We need the sunken seat for the aeration fan of a room disinfection machine. It hangs in a 347 mm round opening in a horizontal partition and carries an air valve below. Datum: the partition's top face, on the fan's axis.

- Partition: eight M5 threads on a 181 mm radius, the first at 22.5 degrees.
- Valve: flat top face 86 mm below datum, with a 160 mm air opening and four M5 screws at x ±109, y ±45. It weighs about 2 kg.
- An inlet ring 248 mm across stands on the floor inside, held by the same four screws.
- Fan wheel: 250 mm across, its lower edge 31 mm below datum, blowing outwards.
- The fan's bridge stands on the partition from 205 mm off the axis.

Pressure above is up to 900 Pa higher than below. The air carries traces of peroxide vapour. 150 a year.

The part is a round dish that must be airtight between its two screw rings, so I spin it in one piece from 1.5 mm 5052 aluminium. A folded box would need sealed corners.

The floor lies 86 mm down with its 160 mm opening. It is flat to a radius of about 126 mm, which takes the ring's 124 mm. From there the wall slopes outwards at 65 degrees to a radius of 170 mm at the top. The slope leaves about 29 mm beside the wheel's lower edge and turns its air upwards. It also lets the dish come off the spinning former.

The flange rests on the partition and ends at 190 mm, clear of the bridge. Pressure on the dish, without the opening that the fan draws through, is about 900 Pa × 0.07 m² = 63 N. With the valve's weight, some 80 N press the flange down onto the partition, so thin sheet is enough and the eight screws just hold it in place. All screw holes are 5.5 mm, drilled in a jig after spinning.

CAD program (CadQuery, mm):

```python
"""Well. Heights are from the ground under the machine: the brief's datum, the partition's top face, lies at z = 406."""

import math
import cadquery as cq

THIN = 1.5  # aluminium sheet
CASING_Z = 400
PARTITION_Z, PARTITION_T = CASING_Z, 6
PARTITION_TOP = PARTITION_Z + PARTITION_T
WELL_Z, WELL_FLOOR_R, WELL_MOUTH_R, WELL_RIM_R, THROAT_R = 320, 130, 170, 190, 80
BEND_R = 4
CLEARANCE = {5: 5.5}

# The upper face's corners lie inward of the lower face's by the mitre of the bend
slope = math.atan2(PARTITION_TOP - WELL_Z, WELL_MOUTH_R - WELL_FLOOR_R)
mitre = THIN * math.tan(slope / 2)

floor_below = (WELL_FLOOR_R, WELL_Z)
floor_above = (WELL_FLOOR_R - mitre, WELL_Z + THIN)
mouth_below = (WELL_MOUTH_R, PARTITION_TOP)
mouth_above = (WELL_MOUTH_R - mitre, PARTITION_TOP + THIN)

profile = cq.Sketch().polygon([
    (THROAT_R, WELL_Z),
    floor_below,
    mouth_below,
    (WELL_RIM_R, PARTITION_TOP),
    (WELL_RIM_R, PARTITION_TOP + THIN),
    mouth_above,
    floor_above,
    (THROAT_R, WELL_Z + THIN),
    (THROAT_R, WELL_Z),
])
for corner, radius in [
    (floor_below, BEND_R + THIN),
    (floor_above, BEND_R),
    (mouth_below, BEND_R),
    (mouth_above, BEND_R + THIN),
]:
    profile = profile.reset().vertices(cq.selectors.NearestToPointSelector((*corner, 0))).fillet(radius)

well = cq.Workplane("XZ").placeSketch(profile).revolve(360, (0, 0, 0), (0, 1, 0))

# Well screws in the rim, valve screws in the floor
well = (
    well.copyWorkplane(cq.Workplane("XY", origin=(0, 0, PARTITION_TOP + THIN)))
    .polarArray(WELL_RIM_R - 9, 22.5, 360, 8)
    .hole(CLEARANCE[5])
    .rarray(2 * 109, 2 * 45, 2, 2)
    .hole(CLEARANCE[5])
)

result = well
```
